Design the ankle pivot that stands on an exoskeleton's foot plate. The shank ends in a steel fork that straddles it. Two are needed a year, for indoor use.

Datum: the ankle pin's axis.

- Fork: slot 10.1 mm wide, its floor 14 mm above the pin, and 22 mm across.
- Pin: 8 mm, running in a pressed-in plain bush 10 mm outside and 10 mm long.
- Foot plate: its top is 22 mm below the pin. It has two 6.6 mm holes, 14 mm in front of and behind the pin.
- Motion: the shank leans 35° toward the toe and 22° toward the heel. The piece itself must end both movements.
- Load: 270 N down through the pin.

The fork's slot sets a thickness of 10 mm, and the bush is the same length. I mill the piece from S235 flat bar. The load asks little of it: 270 N over an 8 × 10 mm bearing is 3.4 MPa.

The top does the stopping. Two sloping shoulders are cut so that each lies flat against the fork's floor at the end of travel, one at 35° and one at 22°. Contact is then on a face, not a corner, and no separate stop is needed. About 6 mm of steel remains over the 10 mm reamed bore.

The foot is 44 mm long, which leaves 5 mm of steel beyond each of the two screws. They enter from below into blind M6 threads 12 mm deep. That leaves 2 mm of wall on each side of the thread. Outline corners are rounded to 1 mm and the piece is brass plated.

The model, in OpenSCAD:

```openscad
// Ankle lug. The pin's axis is z, y points up and the toe is toward -x; one face lies at z = 0.

$fn = 96;

LEFT = -1;
RIGHT = 1;
KNUCKLE = 22;
PIN_BUSH = 10; // wrapped plain bush 8 x 10 x 10
TONGUE = 10;
ROOT = 14;
NOSE_START = 3; // each stopping shoulder starts this far from the fork's centre line
ANKLE_UP = 35;
ANKLE_DOWN = 22;
LUG_HEIGHT = 22;
LUG_LENGTH = 44;
LUG_SCREWS = 14;
eps = 0.01;

function turned(p, a) = [p.x * cos(a) - p.y * sin(a), p.x * sin(a) + p.y * cos(a)];

module rounded(corners, radius) {
    offset(r = radius) offset(delta = -radius) polygon(corners);
}

module lug_holes() {
    for (s = [LEFT, RIGHT])
        translate([s * LUG_SCREWS, -LUG_HEIGHT - eps, TONGUE / 2])
            rotate([-90, 0, 0])
                cylinder(d = 6, h = 12 + eps);
}

// Its two sloping shoulders meet the floor of the ankle fork at the ends of the ankle's range.
module lug_outline() {
    up = [for (x = [NOSE_START, KNUCKLE / 2 + 1]) turned([-x, ROOT], ANKLE_UP)];
    down = [for (x = [KNUCKLE / 2 + 1, NOSE_START]) turned([x, ROOT], -ANKLE_DOWN)];
    rounded(concat([[-LUG_LENGTH / 2, -LUG_HEIGHT], [LUG_LENGTH / 2, -LUG_HEIGHT]], down, up), 1);
}

difference() {
    linear_extrude(height = TONGUE)
        difference() {
            lug_outline();
            circle(d = PIN_BUSH);
        }
    lug_holes();
}
```
